We need 60,000 a year of a small part that keeps a stem seal in place at the front of a paint gun's air valve. From the brass housing's front face, the hole is threaded M6 x 0.75 for 7.2 mm, runs on at 5.25 mm to a floor at 8.4 mm, and continues as a 4.1 mm pocket to 9.8 mm, where a 2.5 x 1 mm O-ring sits on a 2.54 mm stem and should keep 1.5 mm of length. The stem slides about 6 mm at each pull, air at 3.5 bar pushes on the seal, and the trigger comes to within 7 mm of the housing's face; the seal must be renewable with a common spanner.

Air pushes the seal outward with only 0.35 MPa x 8.1 mm² = 2.8 N, so the thread is hardly loaded and fit decides the shape. The pocket already squeezes the O-ring round the stem. This part only has to close it at the right length, whoever tightens it. So its 8 mm hexagon seats on the housing's face, and the nose ends 8.3 mm in, 0.1 mm short of the floor. That leaves the 1.5 mm asked for.

The nose is 5.1 mm across, to pass the 5.25 mm bore. Behind it come 4.8 mm of thread and a 4.9 mm relief, so that the hexagon can seat. A 2.7 mm hole right through clears the stem and supports it near the trigger. The head is 2.5 mm high, well short of the trigger's path. I turn it from hexagon brass bar and nickel it.

The model, in CadQuery:

```python
"""Gland. z = 0 is the nose's inner end and z runs outward to the head; the housing's front face is at z = 8.3."""

from math import cos, radians
import cadquery as cq

ROD_HOLE = 2.7
PILOT, PILOT_LENGTH, PILOT_EDGE = 5.1, 2.3, 0.2
THREAD, THREAD_LENGTH = 6, 4.8  # threads are plain, at the major diameter
NECK, NECK_LENGTH = 4.9, 1.2
FLATS, HEAD_LENGTH = 8, 2.5
HEAD_EDGE = 0.04 * FLATS

thread_end = PILOT_LENGTH + THREAD_LENGTH
head_start = thread_end + NECK_LENGTH
height = head_start + HEAD_LENGTH
corners = FLATS / cos(radians(30))

# The turned outline, chamfered where a diameter stands over its neighbour.
shank = (
    cq.Workplane("XZ")
    .polyline([
        (0, 0),
        (PILOT / 2 - PILOT_EDGE, 0),
        (PILOT / 2, PILOT_EDGE),
        (PILOT / 2, PILOT_LENGTH),
        (THREAD / 2, PILOT_LENGTH + (THREAD - PILOT) / 2),
        (THREAD / 2, thread_end - (THREAD - NECK) / 2),
        (NECK / 2, thread_end),
        (NECK / 2, head_start),
        (0, head_start),
    ])
    .close()
    .revolve(360, (0, 0, 0), (0, 1, 0))
)

# The hexagon, its corners turned off at 45 degrees at both ends.
face_radius = corners / 2 - HEAD_EDGE
chamfers = (
    cq.Workplane("XZ")
    .polyline([
        (0, head_start),
        (face_radius, head_start),
        (face_radius + HEAD_LENGTH / 2, head_start + HEAD_LENGTH / 2),
        (face_radius, height),
        (0, height),
    ])
    .close()
    .revolve(360, (0, 0, 0), (0, 1, 0))
)
head = (
    cq.Workplane("XY", origin=(0, 0, head_start))
    .polygon(6, corners)
    .extrude(HEAD_LENGTH)
    .intersect(chamfers)
)

rod_hole = cq.Workplane("XY", origin=(0, 0, -1)).circle(ROD_HOLE / 2).extrude(height + 2)

result = shank.union(head).cut(rod_hole)
```
